Warm vapour leaves a steel chamber and must pass through a ring of lamps without spilling behind them. Your part bridges that gap. Heights are from the chamber's flange.

The flange is 0.6 sheet; its mouth widens to radius 39 at the top. The lamp board's underside is at 8.8, with an opening 63 across. Three M3 columns at radius 47, at 90, 210 and 330°, clamp you to the flange. One silicone seal, made for a 1.5 panel with a web of 1.3, grips both sheets at their rim against a shell 108.6 across.

A temperature bead, 2.2 thick, hangs from the board at radius 33.8, 165°, down into the chamber's mouth. The lamps' lead, with its plug already fitted, crosses at radius 46.8, 150°, in a split grommet for a 6 mm hole. Air to 70 °C. Please plan for 6,000 a year.

A shallow sheet cone does this, pressed from 5052 aluminium, which forms easily and stands damp, warm air. The sheet is 0.8, so that it and the 0.6 flange make 1.4 and fit the seal together.

The flat rim reaches radius 53.3, which squeezes the seal's web by about a fifth. From radius 39.5, just outside the chamber's mouth, the wall rises at 70° to a flat top 8.3 high, 0.5 under the lamp board. A throat 62 across lets the vapour out just inside the board's opening, so little of it meets the board's edge.

The bead passes a 3.2 mm hole in the flat top. The lead's plug wouldn't go through a 6 mm hole, so that hole is open to the rim by a 3 mm slit: the cable slips in sideways and the grommet follows.

The part in build123d (millimetres):

```python
"""Flow guide."""

import math
from build123d import *

HEAD_L = 200
LAMP_GROMMET = 6
LAMP_SLIT = 3
COLUMN_R, COLUMN_ANGLES = 47, (90, 210, 330)
FLANGE_R = 53.3
GUIDE_T, GUIDE_THROAT, GUIDE_H, LAMP_WIRE_R, LAMP_WIRE_ANGLE = 0.8, 31, 7.5, 46.8, 150
FEELER_R = 33.8
FEELER_ANGLE = 165
FEELER_D = 2.2


def polar(r, angle):
    return r * math.cos(math.radians(angle)), r * math.sin(math.radians(angle))


def rounded(corners):
    """The corners (x, y, radius if round) of a closed outline, each as its entry, the middle of its arc (or None) and its exit."""
    out = []
    for before, here, after in zip([corners[-1], *corners], corners, [*corners[1:], corners[0]]):
        p = Vector(here[:2])
        if len(here) == 2:
            out.append((p, None, p))
            continue
        a, b = (Vector(before[:2]) - p).normalized(), (Vector(after[:2]) - p).normalized()
        half = math.acos(a.dot(b)) / 2
        reach = here[2] / math.tan(half)
        out.append((p + a * reach, p + (a + b).normalized() * (here[2] / math.sin(half) - here[2]), p + b * reach))
    return out


def outline(corners):
    """The face inside those corners."""
    spots = rounded(corners)
    with BuildSketch() as face:
        with BuildLine():
            for (entry, middle, leave), (onward, _, _) in zip(spots, [*spots[1:], spots[0]]):
                if middle is not None:
                    ThreePointArc(entry, middle, leave)
                if (onward - leave).length > 1e-5:
                    Line(leave, onward)
        make_face()
    flat = face.sketch.face()
    return flat if flat.normal_at().Z > 0 else -flat


def section(corners):
    """A half section (radius, z), to revolve about z."""
    return Plane.XZ * outline(corners)


def arc(r, start, end):
    """Corners of an arc about the origin, from one angle to the other."""
    step = (end - start) / 4
    return [polar(r, start), *[(*polar(r / math.cos(math.radians(step / 2)), start + step * (k + 0.5)), r) for k in range(4)], polar(r, end)]


def open_circle(d, mouth):
    """Corners of a circle that is open toward +x, by that angle each way."""
    return arc(d / 2, mouth, 360 - mouth)


def swung(corners, angle):
    """Corners turned about the origin."""
    c, s = polar(1, angle)
    return [(p[0] * c - p[1] * s, p[0] * s + p[1] * c, *p[2:]) for p in corners]


COLUMNS = [polar(COLUMN_R, a) for a in COLUMN_ANGLES]
FEELER = polar(FEELER_R, FEELER_ANGLE)
LAMP_NOTCH = swung([(LAMP_WIRE_R + x, *rest) for x, *rest in open_circle(LAMP_GROMMET, math.degrees(math.asin(LAMP_SLIT / LAMP_GROMMET)))]
                   + [(FLANGE_R + 1, s * LAMP_SLIT / 2) for s in (-1, 1)], LAMP_WIRE_ANGLE)  # the lamps' lead goes in from the rim, with its plug on
FLANGE_HOLES = [(*p, 3.4) for p in COLUMNS]
GUIDE_FOOT, GUIDE_SLOPE = 39.5, math.radians(70)
GUIDE_TOP, GUIDE_LEAN = GUIDE_FOOT - GUIDE_H / math.tan(GUIDE_SLOPE), GUIDE_T * math.tan(GUIDE_SLOPE / 2)
GUIDE_INSIDE = [(0, GUIDE_H), (GUIDE_TOP, GUIDE_H, 2), (GUIDE_FOOT, 0, 2 + GUIDE_T), (FLANGE_R, 0)]
GUIDE_OUTSIDE = [(0, GUIDE_H + GUIDE_T), (GUIDE_TOP + GUIDE_LEAN, GUIDE_H + GUIDE_T, 2 + GUIDE_T), (GUIDE_FOOT + GUIDE_LEAN, GUIDE_T, 2), (FLANGE_R, GUIDE_T)]
THROAT = [(0, 0, 2 * GUIDE_THROAT), (*FEELER, FEELER_D + 1)]
inside = GUIDE_INSIDE
outside = GUIDE_OUTSIDE
holes = [*THROAT, *FLANGE_HOLES, LAMP_NOTCH]

with BuildPart() as piece:
    revolve(section(outside + inside[::-1]), Axis.Z)
    for hole in holes:
        if isinstance(hole, list):
            extrude(outline(hole), amount=HEAD_L, both=True, mode=Mode.SUBTRACT)
        else:
            with Locations(hole[:2]):
                Cylinder(hole[2] / 2, 2 * HEAD_L, mode=Mode.SUBTRACT)

result = piece.part
```
